A drive belt in the elbow of a welding robot is fitted, and its tension gauged, through a 56 × 80 mm window in the aluminium housing, which must otherwise be shut against fingers, spatter and grinding dust (IP50). The window has 12 mm corners and lies in the middle of a milled pad of about 79 × 103 mm, with four M5 threads at the corners of a 64 × 88 mm rectangle. It carries no load beyond knocks, is opened only for service, and 300 robots a year need one.

A flat lid is enough here, since the pad is milled and the belt runs wholly inside. I cut it by laser from 2 mm steel sheet: hot spatter does not burn through it as it could a thin plastic lid, and a flat blank needs no tool.

At 78 × 102 mm it ends about half a millimetre inside the pad's edge, so no sharp corner stands proud. It overlaps the window by 11 mm on every side. That band seals metal to metal and has room for the screws; whether it keeps out dust without a gasket is to be tested.

The four 5.5 mm holes lie 7 mm from the edges. The corners are rounded to 6 mm and the edges tumbled before painting, because a fitter handles the lid at each belt check.

The part in build123d (millimetres):

```python
"""Belt cover."""

import math
from typing import NamedTuple
from build123d import *

UP = Rot(0, 0, 0)
PITCH = {3: 0.5, 4: 0.7, 5: 0.8, 6: 1, 8: 1.25, 10: 1.5, 12: 1.75, 16: 2}
CLEAR = {3: 3.4, 4: 4.5, 5: 5.5, 6: 6.6, 8: 9, 10: 11, 12: 13.5, 16: 18}
LEAD_IN = 0.8  # chamfer of seats and spigots


class Holes(NamedTuple):
    """Like holes. Each place is a mouth, with z out of the metal."""

    name: str
    at: list
    d: float
    depth: float
    kind: str = "clear"  # clear or tap through: right through; tap or ream: to that depth; spot: a flat seat
    sink: tuple = ()  # counterbore: diameter, depth
    fine: float = 0  # pitch, if not coarse

    @property
    def pitch(self):
        return self.fine or PITCH[self.d]

    @property
    def drill(self):
        return {6.75: 6.8}.get(self.d - self.pitch, round(self.d - self.pitch, 2)) if "tap" in self.kind else self.d

    @property
    def drilled(self):
        return self.depth + (2.5 * self.pitch if self.kind == "tap" else 0)

    def seats(self, height=0):
        """Where the heads of the screws bear."""
        return [p * Pos(0, 0, height - (self.sink[1] if self.sink else 0)) for p in self.at]


class Seat(NamedTuple):
    """A machined bore with a lead-in. Its place is the mouth, with z out of the metal."""

    name: str
    at: Location
    d: float
    depth: float
    cored: float = 0  # diameter of the hole in the blank
    lead: float = LEAD_IN


class Flat(NamedTuple):
    """A milled face or pocket. Its place is on the floor, and its outline runs round circles (x, y, r)."""

    name: str
    at: Location
    circles: list
    height: float


def polar(r, angle, about=(0, 0)):
    return about[0] + r * math.cos(math.radians(angle)), about[1] + r * math.sin(math.radians(angle))


def grid(place, xs, ys):
    return [place * Pos(x, y) for x in xs for y in ys]


def both(v):
    return -v, v


def turned(profile, at=UP):
    """A solid of revolution from (r, z) corners; a third number rounds that corner."""
    return Solid.revolve(Plane.XZ * Face(outline(profile)), 360, Axis.Z).moved(at)


def cutters(f):
    if isinstance(f, Flat):
        return [prism(band(f.circles), 0, f.height, f.at)]
    r = f.d / 2
    if isinstance(f, Seat):
        mouth = [(0, 0.5), (r + f.lead + 0.5, 0.5), (r, -f.lead)] if f.lead else [(0, 0), (r, 0)]
        return [turned([*mouth, (r, -f.depth), (0, -f.depth)], f.at)]
    side = [(0, 0), (f.sink[0] / 2, 0), (f.sink[0] / 2, -f.sink[1]), (r, -f.sink[1])] if f.sink else [(0, 0), (r, 0)]
    tail = [(f.drill / 2, -f.depth), (f.drill / 2, -f.drilled)] if f.kind == "tap" else []
    point = 0.18 * f.drill if f.kind in ("tap", "ream") else 0
    return [turned([*side, (r, -f.depth), *tail, (0, -f.drilled - point)], p) for p in f.at]


def cut(*features):
    """Takes holes and seats out of the part that is being built."""
    add([c for f in features for c in cutters(f)], mode=Mode.SUBTRACT)


def outline(corners):
    """A closed wire through (x, y) corners; a third number rounds that corner."""
    points, runs = [Vector(c[0], c[1]) for c in corners], []
    for k, (c, p) in enumerate(zip(corners, points)):
        if len(c) < 3:
            runs.append([p])
            continue
        a, b = (points[k - 1] - p).normalized(), (points[(k + 1) % len(points)] - p).normalized()
        half = math.acos(a.dot(b)) / 2
        runs.append([p + a * (c[2] / math.tan(half)), p + (a + b).normalized() * (c[2] / math.sin(half) - c[2]), p + b * (c[2] / math.tan(half))])
    return joined(runs)


def joined(runs):
    edges = []
    for run, after in zip(runs, runs[1:] + runs[:1]):
        if len(run) == 3:
            edges.append(Edge.make_three_point_arc(*run))
        edges.append(Edge.make_line(run[-1], after[0]))
    return Wire(edges)


def band(circles, inset=0):
    """A wire drawn anticlockwise round circles (x, y, r), as a belt lies; a negative r is a hollow."""
    circles, runs = [(x, y, r - inset) for x, y, r in circles], []
    if len(circles) == 1:
        return Wire.make_circle(circles[0][2], Plane((*circles[0][:2], 0)))
    normals = [math.degrees(math.atan2(b[1] - a[1], b[0] - a[0]) - math.acos((a[2] - b[2]) / math.dist(a[:2], b[:2]))) for a, b in zip(circles, circles[1:] + circles[:1])]
    for (x, y, r), start, end in zip(circles, normals[-1:] + normals, normals):
        sweep = (end - start) % 360 if r > 0 else -((start - end) % 360)
        runs.append([Vector(polar(r, start + f * sweep, (x, y))) for f in ((0, 0.5, 1) if r else (0,))])
    return joined(runs)


def pad(xs, ys, r):
    """The four corner circles of a rounded rectangle."""
    return [(xs[0] + r, ys[0] + r, r), (xs[1] - r, ys[0] + r, r), (xs[1] - r, ys[1] - r, r), (xs[0] + r, ys[1] - r, r)]


def oblong(size, r):
    return pad(both(size[0] / 2), both(size[1] / 2), r)


def prism(wire, z0, z1, at=UP):
    return Solid.extrude(Face(wire), (0, 0, z1 - z0)).moved(at * Pos(0, 0, z0))


def window(size, place, z0, z1, r=10):
    return prism(band(oblong(size, r)), z0, z1, place)


BELT_COVER = (78, 102)
BELT_COVER_INSET = 7
HATCH_T = 2
size = BELT_COVER
t = HATCH_T
inset = BELT_COVER_INSET

with BuildPart() as plate:
    add(window(size, UP, 0, t, 6))
    cut(Holes("screw holes", grid(Pos(0, 0, t), both(size[0] / 2 - inset), both(size[1] / 2 - inset)), CLEAR[5], t))

result = plate.part
```
